Crews lift and drag a 150 kg machinery skate by four swinging handles, and any one may briefly take the whole weight, 1,500 N. Each hangs in two brackets with 15 mm slots, their outer faces 76 mm apart, on an axis 10 mm from the skate's side and 124 mm above the floor; the brackets are open towards the skate and go on after the handle is complete. It must take a gloved hand, swing from hanging to upright, stay off the floor and hang nearly flat over an axle head that stands 5 mm out from the side, and we need 1,600 a year.

A closed ring can't slip out of its brackets and gives the same grip hanging or upright. It is bent from round S235 bar with four equal bends of 29 mm radius, so one bending tool does them all. The ends meet in the middle of the upper bar with a 0.6 mm gap for a butt weld, which then lies between the brackets.

The ring measures 140 x 84 mm on its centre line. That leaves a hand opening of about 126 x 70 mm and keeps the lower bar over 30 mm off the floor. The straight upper part is 82 mm long, so both brackets sit clear of the bends.

The bar is 14.3 mm thick. With 1,500 N at the middle of the grip, 1,500 x 140 / 4 / 286 mm³ = 184 N/mm², under the yield of 235. A 12 mm bar would reach 309.

CAD program (CadQuery, mm):

```python
"""Handle. A ring that hangs from the middle of its upper bar."""

import cadquery as cq

HANDLE_D = 14.287
HANDLE_W, HANDLE_H, HANDLE_R = 140, 84, 29  # on the bar's centre line
HANDLE_BUTT = 0.6  # the ring's ends meet between the lugs, where they are butt-welded

path = (
    cq.Workplane("XY")
    .moveTo(HANDLE_BUTT / 2, 0)
    .lineTo(HANDLE_W / 2 - HANDLE_R, 0)
    .tangentArcPoint((HANDLE_R, -HANDLE_R))
    .lineTo(HANDLE_W / 2, -HANDLE_H + HANDLE_R)
    .tangentArcPoint((-HANDLE_R, -HANDLE_R))
    .lineTo(-HANDLE_W / 2 + HANDLE_R, -HANDLE_H)
    .tangentArcPoint((-HANDLE_R, HANDLE_R))
    .lineTo(-HANDLE_W / 2, -HANDLE_R)
    .tangentArcPoint((HANDLE_R, HANDLE_R))
    .lineTo(-HANDLE_BUTT / 2, 0)
)

handle = (
    cq.Workplane("YZ", origin=(HANDLE_BUTT / 2, 0, 0))
    .circle(HANDLE_D / 2)
    .sweep(path)
)

result = handle
```
